A stepper rotor has four toothed iron cores, each a stack of 26 sheets, 13 mm long. This is the sheet that begins each core. It needs:

- a step of 1.8° with two phases;
- to run in a stator bore of 38.00 mm, with stator teeth 2.7° wide and 0.07 mm of air left after final machining;
- a grip on a shaft whose knurl is ground to 12.08 mm;
- a flat outer face, because a magnet, a spacer or the shaft's collar lies against it;
- to take the four pegs of the next sheet: 2 mm across, 0.3 long, at radius 12, at 45° and every 90° from there, measured from the middle of a tooth gap;
- to carry its share of 3.1 N m over 104 sheets.

The motor runs to 2,000 rpm. 120,000 a year.

Two phases and 1.8° give 360 / (4 x 1.8) = 50 teeth. They are 2.7° wide to match the stator's, and the gaps between them are 1.1 mm deep, many times the air gap, with flanks tapered by 20° so that each tooth is stronger at its root.

The sheet is stamped from 0.5 mm M400-50A. Where an ordinary sheet of the core has half-sheared pegs, this one has four 2 mm holes right through. They take the next sheet's pegs, and since those are only 0.3 mm long, nothing stands out on the face that meets the magnet. The same die makes it, with the peg punches set to pierce.

The 12.00 bore grips the knurl by 0.08 mm. The finished outside is 37.86 mm, which leaves 0.07 a side. The die cuts it 0.1 a side larger, and the whole rotor is ground on its shaft.

The model, in CadQuery:

```python
"""Rotor end lamination."""

from math import cos, radians, sin, tan
import cadquery as cq

SHEET = 0.5
BORE = 38
FLANK = 20
PEG_D, PEGS = 2, 4  # half-sheared interlocks
ROTOR_PEG_R = 12
AIR_GAP = 0.07  # between the honed stator and the ground rotor; fits and run-out take 0.045 of it at worst
ROTOR_D = BORE - 2 * AIR_GAP
ROTOR_TEETH, ROTOR_TOOTH_W, ROTOR_GAP_DEPTH = 50, 2.7, 1.1  # width in degrees
CORE_BORE = 12


def turned(point, angle):
    """A point of the cross-section, turned about the axis."""
    c, s = cos(radians(angle)), sin(radians(angle))
    return (point[0] * c - point[1] * s, point[0] * s + point[1] * c)


def tooth_gap(radius, span, depth):
    """A tapered gap between two teeth, span degrees wide; depth is negative toward the axis."""
    mouth, half = turned((radius, 0), span / 2)
    way = 1 if depth > 0 else -1
    flank = [(r, half - way * (r - mouth) * tan(radians(FLANK))) for r in (mouth - way * 0.2, radius + depth)]
    return [*[(r, -v) for r, v in flank], *flank[::-1]]


def rotor_sheet():
    pitch = 360 / ROTOR_TEETH
    gap = tooth_gap(ROTOR_D / 2, pitch - ROTOR_TOOTH_W, -ROTOR_GAP_DEPTH)
    gaps = cq.Workplane("XY")
    for k in range(ROTOR_TEETH):
        gaps = gaps.polyline([turned(point, k * pitch) for point in gap]).close()
    return (
        cq.Workplane("XY")
        .circle(ROTOR_D / 2)
        .circle(CORE_BORE / 2)
        .extrude(SHEET)
        .cut(gaps.extrude(SHEET))
    )


def peg_places(radius):
    return [turned((radius, 0), 45 + k * 360 / PEGS) for k in range(PEGS)]


pegs = cq.Workplane("XY").pushPoints(peg_places(ROTOR_PEG_R)).circle(PEG_D / 2).extrude(SHEET)

result = rotor_sheet().cut(pegs)
```
